Two upright plates carry a router's gantry, and their tops need tying together at the rear. The plates are 12 mm thick and 378 mm apart inside, with level top faces. Each has one vertical M5 thread in the middle of its thickness, 10 mm deep and 9 mm forward of its rear edge.

Space is tight between the plates. The carriage crosses the whole gap with its underside 5 mm above the plates' tops, and part of it hangs down 22 mm forward of their rear edges. Another part hangs 7 mm behind those edges. Outside the gap, above the plates themselves, the way is clear. A heavy sideways cut may push one plate with 50 N. We build 3,000 gantries a year.

With only 5 mm under the passing carriage, the tie has to be a flat strip. It is 4 mm thick, which leaves 1 mm free, and 18 mm wide, flush with the uprights' rear edges and 4 mm behind the carriage's forward part. At 402 mm it covers both uprights to their outer faces.

A 6063 extrusion comes straight and to size, so the shop only saws it and drills two 5.5 mm holes, 390 mm apart. Ordinary cap heads can stand on top there, because the carriage never gets over the uprights.

The strip has to push as well as pull. Its second moment is 18 x 4³ / 12 = 96 mm⁴, so it buckles at π² x 69,000 x 96 / 390² = 430 N, against 50 N of load.

The model, in OpenSCAD:

```openscad
// Top rail.

$fn = 96;

GANTRY_SPAN = 378;
UPRIGHT_T = 12;
GANTRY_W = GANTRY_SPAN + 2 * UPRIGHT_T;
TOP_RAIL_W = 18;
TOP_RAIL_T = 4;
CLEAR_5 = 5.5;
SIDES = [-1, 1];
eps = 0.01;

module top_rail_section() {
    difference() {
        offset(r = 0.6) offset(delta = -0.6)
            translate([-TOP_RAIL_W / 2, 0])
                square([TOP_RAIL_W, TOP_RAIL_T]);
        for (s = SIDES)
            translate([s * TOP_RAIL_W / 2, TOP_RAIL_T / 2])
                circle(r = 0.5);
    }
}

UPRIGHT_MIDDLES = [for (s = SIDES) s * (GANTRY_SPAN + UPRIGHT_T) / 2];

difference() {
    rotate([90, 0, 90])
        linear_extrude(height = GANTRY_W, center = true)
            top_rail_section();

    // end screws
    for (x = UPRIGHT_MIDDLES)
        translate([x, 0, -eps])
            cylinder(d = CLEAR_5, h = TOP_RAIL_T + 2 * eps);
}
```
